Each arm of a small camera drone needs a bracket that holds a rotor shaft and its motor at fixed centres; 400,000 a year. Datum: the rotor axis, x outward, z = 0 on the supporting ledges.

- Two bushes, 4 mm outside: z -1.15 to 1.85 and 20.1 to 23.1.
- Motor can 8.5 x 20 mm at x -15.4, standing on z -1.0, its 4.8 mm pinion pointing down.
- Ledges from radius 14.5 at ±30 and ±90 degrees; posts at (-24, ±5), where 1.7 mm screws pass.
- Bosses press down at z 1.0 on the posts and at (11.5, 0).
- A locating tongue, 0.9 x 2.4 mm, at (-24, 0).
- Pod wall at radius 16; a gear turns below z -4.2, and its hub, the shaft's collar and a washer, up to 4.7 mm across, fill the space up to the lower bush.
- A cover starts at z 8.4, rests its roof on the bracket at z 23.1, and centres on the bracket inside a 6.1 mm circle at its top.

Lift is 0.55 N upward on the lower bush, torque 8 mN m. The motor runs warm.

The bracket has to keep 15.4 mm centres and its grip on a warm motor, so I mould it in glass-filled nylon. All bores run along z, so a straight mould forms them.

The base is a ring, 1 mm thick and 28.6 to 30.8 mm across, on four 1.6 mm spokes. It reaches all the ledges with little weight. Ears take the two screws, and a slot takes the tongue.

The bushes press into 3.96 mm seats at the ends of one tube, 5.8 mm across at the top, where the cover centres. A web and two gussets brace it, all below the cover.

The motor stands in a cup on a 1 mm floor, whose 6.2 mm hole lets the pinion through. Four ribs grip the can on 8.43 mm, 0.07 mm tight. They are straight, because a drafted rib would grip only at one end. The gaps between them end on the floor, so no air flows through: the can is cooled on the 12 mm that stand above the cup. Every press seat has a lead-in.

The model, in build123d:

```python
"""Drive carrier. The origin is on the rotor axis, 94.6 below the ledges: the brief's z = 0 is PLATE_Z here."""

import math
from build123d import *

WALL = 0.8  # roof of the cover
LEAD_IN = 0.3
PLAY = 0.2  # between mouldings
DRAFT = 1.0
CLEAR = 1.9
ARM_SCREWS = [(-24, 5), (-24, -5)]
MODULE = 0.35
PINION_TEETH = 11
GEAR_TEETH = 77
MOTOR_X = -MODULE * (PINION_TEETH + GEAR_TEETH) / 2
GEAR_Z = 88.6
GEAR_HUB = (4.6, 3.7)
SHAFT_COLLAR = (3.2, 0.6)  # stops the gear, and takes the lift to the thrust washer
BUSH_D, BUSH_L = 4, 3
WASHER_T = 0.3
END_PLAY = 0.25  # of the shaft, between the washer and the lower bush
WASHER_Z = GEAR_Z + GEAR_HUB[1] + SHAFT_COLLAR[1]
BUSH_Z = WASHER_Z + WASHER_T + END_PLAY
MOTOR_D = 8.5
MOTOR_E = 5
MOTOR_Z = GEAR_Z + MOTOR_E
SEAT_PRESS = 0.07
BUSH_PRESS = 0.04
CARRIER_WALL = 1
PLATE_Z = 94.6
PLATE_TOP = PLATE_Z + CARRIER_WALL
RING_R = (14.3, 15.4)
TUBE_D = 5.8
CUP_D, CUP_OUTSIDE = 9.3, 11.3
CUP_TOP = 101.6
TENON = (2.4, 0.9)
TOWER_TOP = 118.5
TUBE_TOP = TOWER_TOP - WALL
GUARD_SCREW = (11.5, 0)


def slope(angle):
    return math.tan(math.radians(angle))


def outline(half_x, half_y, r):
    face = Face(Wire.make_polygon([(half_x, half_y), (-half_x, half_y), (-half_x, -half_y), (half_x, -half_y)]))
    return face.fillet_2d(r, face.vertices()) if r else face


class Post(BasePartObject):
    """A boss, pin or cored hole of diameter d at z0; it widens by the draft toward z1."""

    def __init__(self, d, z0, z1, draft=0, mode=Mode.ADD):
        plane, grown = Plane((0, 0, z0), (1, 0, 0), (0, 0, z1 - z0)), abs(z1 - z0) * slope(draft)
        solid = Solid.make_cone(d / 2, d / 2 + grown, abs(z1 - z0), plane) if draft else Solid.make_cylinder(d / 2, abs(z1 - z0), plane)
        super().__init__(solid, mode=mode)


class Pad(BasePartObject):
    """A rib, pad or pocket with that outline at z0 and corners of radius r; it widens by the draft toward z1."""

    def __init__(self, x0, x1, y0, y1, z0, z1, draft=0, r=0, mode=Mode.ADD):
        base, tip, grown = (z1, z0, abs(z1 - z0) * slope(draft)) if draft > 0 else (z0, z1, 0)
        face, way = outline(abs(x1 - x0) / 2 + grown, abs(y1 - y0) / 2 + grown, r and r + grown), (0, 0, abs(z1 - z0))
        solid = Solid.extrude_taper(face, way, abs(draft)) if draft else Solid.extrude(face, way)
        super().__init__(solid.transform_shape(Plane(((x0 + x1) / 2, (y0 + y1) / 2, base), (1, 0, 0), (0, 0, tip - base)).reverse_transform), mode=mode)


tube_foot, cup_foot = BUSH_Z + 0.2, MOTOR_Z - 1
ear_x, ear_y = ARM_SCREWS[0]
with BuildPart() as carrier:
    with BuildSketch(Plane.XY.offset(PLATE_Z)):
        Circle(RING_R[1])
        Circle(RING_R[0], mode=Mode.SUBTRACT)
        with PolarLocations(RING_R[0] / 2 + 0.3, 4):
            Rectangle(RING_R[0], 1.6)
        with Locations(*[(ear_x, hand * ear_y) for hand in (1, -1)], GUARD_SCREW):
            Circle(2.4)
        Polygon((ear_x - 1.6, -ear_y), (MOTOR_X + 1, -ear_y), (MOTOR_X + 1, ear_y), (ear_x - 1.6, ear_y), align=None)
        with Locations(*ARM_SCREWS):
            Circle(CLEAR / 2, mode=Mode.SUBTRACT)
        with Locations((ear_x, 0)):
            Rectangle(TENON[1] + PLAY, TENON[0] + PLAY, mode=Mode.SUBTRACT)
    extrude(amount=PLATE_TOP - PLATE_Z)
    Post(TUBE_D, TUBE_TOP, PLATE_Z, 0.6)
    Post(TUBE_D + 0.4, tube_foot, PLATE_Z)
    Pad(MOTOR_X + CUP_D / 2 + 0.5, -1, -CARRIER_WALL / 2, CARRIER_WALL / 2, CUP_TOP - 1.5, PLATE_TOP, 0.6)  # web
    with BuildSketch(Plane.XY.offset(PLATE_TOP)):  # gussets
        Rectangle(CARRIER_WALL + 0.1, 2 * RING_R[0])
    with BuildSketch(Plane.XY.offset(CUP_TOP - 1.5)):
        Rectangle(CARRIER_WALL - 0.05, 5)
    loft()
    with Locations((MOTOR_X, 0)):
        Post(CUP_OUTSIDE, CUP_TOP, PLATE_Z, 0.6)
        Post(CUP_OUTSIDE, cup_foot, PLATE_Z)
        Post(CUP_D, MOTOR_Z, CUP_TOP, 0.6, mode=Mode.SUBTRACT)
        Post(6.2, cup_foot, MOTOR_Z, mode=Mode.SUBTRACT)
        with PolarLocations(0, 4, 45):  # straight crush ribs that grip the can
            Pad(MOTOR_D / 2 - 0.2, CUP_D / 2 + 0.3, -0.4, 0.4, CUP_TOP - 0.8, MOTOR_Z, DRAFT)
        Post(MOTOR_D - SEAT_PRESS, MOTOR_Z, CUP_TOP, mode=Mode.SUBTRACT)
        Post(MOTOR_D - SEAT_PRESS, CUP_TOP - 1.8, CUP_TOP - 0.8, 22, mode=Mode.SUBTRACT)  # lead-in of the ribs
    Post(BUSH_D - 0.4, TUBE_TOP, tube_foot, -0.55, mode=Mode.SUBTRACT)
    for mouth, inward, floor in ((tube_foot, 1, BUSH_Z + BUSH_L), (TUBE_TOP, -1, TUBE_TOP - BUSH_L)):
        Post(BUSH_D - BUSH_PRESS, mouth, floor, mode=Mode.SUBTRACT)
        Post(BUSH_D - BUSH_PRESS, mouth + inward * LEAD_IN, mouth, 35, mode=Mode.SUBTRACT)

result = carrier.part
```
